We need the hinged top of a splash-proof battery box, 200,000 a year. Coordinates (x,y,z) in mm from the centre of the seam plane, y lengthwise, z up.
- Body: flange 54x80.5, 3 thick. Sealing tongue 1.1 wide, 0.95 high, 0.15 outside a 50.4x76.9 loop with 3.2 corners.
- Gasket on that loop: 1.2 wide, top at z 2.3, fins 2.1 across.
- Hinge hooks: axis x 30, z -3; pairs 5 wide, 13.4 apart, about y ±20.25. Bores 3.8; mouths 2.25, pointing outward and 45° down. The lid snaps in at 135° open and stops at 180°, where it takes 10 N at its edge.
- Latches: pins 4, 23.5 long overall, blade 11.5 wide, at (-30,±20.25,4). Each pulls down 19 N.
- Button cap: made for a 9 hole through 1.6, at (-16,30.5), outer face z 8.
- Cells: axes x 0 and ±15.7, tops up to z 0.35.
The gasket pushes up with 75 N.

The gasket's 75 N lies on the lid for months, so it is moulded in ABS with a drafted raised panel, a 3.2 mm flange and two cross ribs. The ribs end 0.5 mm above the largest cell and also keep the cells down.

The hinge pins are moulded on, which saves separate pins. They are 3.6 mm thick with upright flats 2.6 mm apart, and these line up with the hook mouths at 135°. A 4.6 mm barrel between the hooks locates the lid lengthwise with 0.2 mm a side. The cheeks end in heels that meet the body's flange at 180°.

The latches pull down, so their claws open upward. The 3.6 mm mouth holds a 4 mm pin. The bore sits 0.1 mm high, so the pin's play does not loosen the seal.

The groove is 1.8 mm wide and 2.3 mm deep, so the gasket's fins grip by 0.15 mm a side.

CAD program (FreeCAD, mm):

```python
"""Lid."""

import math

import FreeCAD as App
import Part
from FreeCAD import Vector

case_w, case_l, case_r, case_h = 50, 76.5, 3, 25
wall, edge_r, root_r, draft, rib_draft = 1.6, 1.6, 0.7, 1, 0.5
seam_z, flange_out, flange_t, lid_flange_t = 17, 2, 3, 3.2
flange_w = case_w + 2 * flange_out
lid_h = case_h - seam_z
room_x = case_w / 2 - wall
rib_t, foot_r, sunk = 1.1, 0.4, 0.5  # ribs, their feet, how far they run into a wall
seal_inset = 1.8
groove_w = 1.8
groove_h = 2.3
stations, station_l, axis_x = (-20.25, 20.25), 23.5, 30
hinge_z = seam_z - flange_t
hinge_pin_d = 3.6
hinge_barrel_d = 4.6
hook_w = 5
hook_pitch = 13.4
pin_flats = 2.6
cheek_t, cheek_r, cheek_top, cheek_arc_r, heel_r = 2, 2.7, 23.5, 10, 3.6
latch_z = 21
latch_pin_d = 4
claw_r, claw_w, claw_top, claw_mouth = 3.4, 5.8, 23.5, 3.6
play = 0.2  # of a pin in its bore
claw_lift = play / 2  # the latch pin lies on the bottom of its bore, so its play costs no squeeze
button_at = (-16, 30.5)
cap_hole_d = 9
cell_max_d = 14.5
cell_z = 10
cradle_ys = (-21, 6)
fit = 0.3


# side profiles are drawn here and extruded by station_l, centred on y = 0
def side_at(x, z):
    return Vector(x, -station_l / 2, z)


def side_solid(edges):
    return Part.Face(Part.Wire(edges)).extrude(Vector(0, station_l, 0))


def flat_at(shapes, z):
    """Those of the faces or edges that lie flat at height z."""
    return [s for s in shapes if all(abs(v.Z - z) < 1e-4 for v in s.Vertexes)]


def outline(inset, z=0):
    """The rounded outline of the case at height z, `inset` inside its skin."""
    r = case_r - inset
    x, y = case_w / 2 - case_r, case_l / 2 - case_r  # centres of the corners
    up = Vector(0, 0, 1)
    return Part.Wire(
        [
            Part.makeLine(Vector(x + r, -y, z), Vector(x + r, y, z)),
            Part.makeCircle(r, Vector(x, y, z), up, 0, 90),
            Part.makeLine(Vector(x, y + r, z), Vector(-x, y + r, z)),
            Part.makeCircle(r, Vector(-x, y, z), up, 90, 180),
            Part.makeLine(Vector(-x - r, y, z), Vector(-x - r, -y, z)),
            Part.makeCircle(r, Vector(-x, -y, z), up, 180, 270),
            Part.makeLine(Vector(-x, -y - r, z), Vector(x, -y - r, z)),
            Part.makeCircle(r, Vector(x, -y, z), up, 270, 360),
        ]
    )


def plate(inset, height):
    """A rounded plate standing on the seam, `inset` inside the skin of the case."""
    return Part.Face(outline(inset)).extrude(Vector(0, 0, height))


def tray(inset, height):
    """The drafted form of lid or body, standing on the seam, `inset` inside its skin."""
    h = height - inset
    top = outline(inset + h * math.tan(math.radians(draft)), h)
    form = Part.makeLoft([outline(inset), top], True, True)
    return form.makeFillet(max(edge_r - inset, 0.6), flat_at(form.Faces, h)[0].Edges)


def seal_band(width, height):
    out = flange_out - seal_inset
    return plate(-out - width / 2, height).cut(plate(-out + width / 2, height))


def drafted(profile, width):
    """A side profile given a width, its cheeks drafted both ways from the profile's x axis."""
    h = lid_h + flange_t
    base = width / 2
    tip = base - h * math.tan(math.radians(rib_draft))
    points = [(-base, 0), (-tip, -h), (tip, -h), (base, 0), (tip, h), (-tip, h), (-base, 0)]
    section = Part.makePolygon([Vector(-station_l / 2, y, z) for y, z in points])
    wedge = Part.Face(section).extrude(Vector(station_l, 0, 0))
    return profile.common(wedge)


def snap_bore(pin_d, mouth_w):
    """A bore for a pin, with a narrow mouth at the top and a lead-in beyond it."""
    r = (pin_d + play) / 2
    mouth = mouth_w / 2
    brim = (r**2 - mouth**2) ** 0.5
    neck = brim + 0.2
    bore = Part.Arc(side_at(mouth, brim), side_at(0, -r), side_at(-mouth, brim)).toShape()
    lead_in = Part.makePolygon(
        [
            side_at(-mouth, brim),
            side_at(-mouth, neck),
            side_at(-mouth - 0.9, neck + 3),
            side_at(mouth + 0.9, neck + 3),
            side_at(mouth, neck),
            side_at(mouth, brim),
        ]
    )
    return side_solid([bore] + lead_in.Edges)


def pairs(x, z, pitch):
    """Two places at each station."""
    return [Vector(x, y + side * pitch / 2, z) for y in stations for side in (-1, 1)]


def rib(length, thickness, height):
    """A drafted rib with a rounded foot, standing on z = 0."""
    base = thickness / 2
    tip = base - height * math.tan(math.radians(rib_draft))
    edge = base + 3 * foot_r
    points = [
        (-edge, -wall),
        (edge, -wall),
        (edge, 0),
        (base, 0),
        (tip, height),
        (-tip, height),
        (-base, 0),
        (-edge, 0),
        (-edge, -wall),
    ]
    section = Part.makePolygon([Vector(-length / 2, y, z) for y, z in points])
    body = Part.Face(section).extrude(Vector(length, 0, 0))
    feet = [
        e
        for e in flat_at(body.Edges, 0)
        if all(abs(abs(v.Y) - base) < 1e-4 for v in e.Vertexes)
    ]
    floor = Part.makeBox(2 * case_w, 2 * case_l, wall, Vector(-case_w, -case_l, -wall))
    return body.makeFillet(foot_r, feet).cut(floor)


reach = axis_x - case_w / 2

# latch claw: its back leans in from the round
rise = claw_top - latch_z
lean = 0.1
leave = 2 * lean * claw_r / (lean**2 + rise**2)  # where the back leaves the round, as a part of the rise
x, z = axis_x - flange_w / 2 + sunk, seam_z + lid_flange_t - sunk - latch_z
back = side_at(lean * leave - claw_r, rise * leave)
claw_outline = Part.makePolygon(
    [
        side_at(0, -claw_r),
        side_at(x, -claw_r),
        side_at(x, z),
        side_at(reach + sunk, z),
        side_at(reach + sunk, rise),
        side_at(lean - claw_r, rise),
        back,
    ]
)
claw_round = Part.Arc(
    back,
    side_at(-claw_r * math.sqrt(0.5), -claw_r * math.sqrt(0.5)),
    side_at(0, -claw_r),
).toShape()
claw = side_solid(claw_outline.Edges + [claw_round]).cut(
    snap_bore(latch_pin_d, claw_mouth).translated(Vector(0, 0, claw_lift))
)
lips = [
    e
    for e in flat_at(claw.Edges, rise)
    if e.Length > station_l / 2 and e.CenterOfMass.x < reach
]
claw = claw.makeFillet(0.5, lips)

# the heel meets the underside of the body's flange when the lid lies flat open
crest, heel = side_at(-reach - sunk, cheek_top - hinge_z), side_at(heel_r, 0)
x, z = flange_w / 2 - axis_x - sunk, flange_t + lid_flange_t - sunk
chord = heel - crest
sagitta = cheek_arc_r - math.sqrt(cheek_arc_r**2 - chord.Length**2 / 4)
bulge = (crest + heel) * 0.5 + Vector(-chord.z, 0, chord.x) * (sagitta / chord.Length)
cheek_outline = Part.makePolygon(
    [
        side_at(-cheek_r, 0),
        side_at(-cheek_r, flange_t),
        side_at(x, flange_t),
        side_at(x, z),
        side_at(crest.x, z),
        crest,
    ]
)
cheek = side_solid(
    cheek_outline.Edges
    + [
        Part.Arc(crest, bulge, heel).toShape(),
        Part.makeLine(heel, side_at(cheek_r, 0)),
        Part.Arc(side_at(cheek_r, 0), side_at(0, -cheek_r), side_at(-cheek_r, 0)).toShape(),
    ]
)

pin_l = station_l - cheek_t
barrel_l = hook_pitch - hook_w - 2 * play
along = Vector(0, 1, 0)
pin = (
    Part.makeCylinder(hinge_pin_d / 2, pin_l, Vector(0, -pin_l / 2, 0), along)
    .common(
        Part.makeBox(
            pin_flats,
            station_l,
            station_l,
            Vector(-pin_flats / 2, -station_l / 2, -station_l / 2),
        )
    )
    .fuse(Part.makeCylinder(hinge_barrel_d / 2, barrel_l, Vector(0, -barrel_l / 2, 0), along))
)

# raised panel and grooved flange
lid = tray(0, lid_h).fuse(plate(-flange_out, lid_flange_t)).removeSplitter()
root = min(flat_at(lid.Faces, lid_flange_t)[0].Wires, key=lambda w: w.Length)
lid = lid.makeFillet(root_r, root.Edges)
lid = lid.cut(tray(wall, lid_h)).cut(seal_band(groove_w, groove_h))

# latch claws, open upward
latch_claw = drafted(claw, claw_w)
for place in pairs(-axis_x, latch_z - seam_z, station_l - claw_w):
    lid = lid.fuse(latch_claw.translated(place))

# hinge cheeks and pins
hinge_cheek = drafted(cheek, cheek_t)
for place in pairs(axis_x, -flange_t, station_l - cheek_t):
    lid = lid.fuse(hinge_cheek.translated(place))
for y in stations:
    lid = lid.fuse(pin.translated(Vector(axis_x, y, -flange_t)))

# ribs that stiffen the panel and keep the cells down
cradle = rib(
    2 * (room_x + sunk), rib_t, case_h - wall - cell_z - cell_max_d / 2 - 2 * fit
).rotated(Vector(0, 0, 0), Vector(1, 0, 0), 180)
for y in cradle_ys:
    lid = lid.fuse(cradle.translated(Vector(0, y, lid_h - wall)))

lid = lid.cut(Part.makeCylinder(cap_hole_d / 2, wall, Vector(*button_at, lid_h - wall)))

result = lid.removeSplitter()
Part.show(result)
```
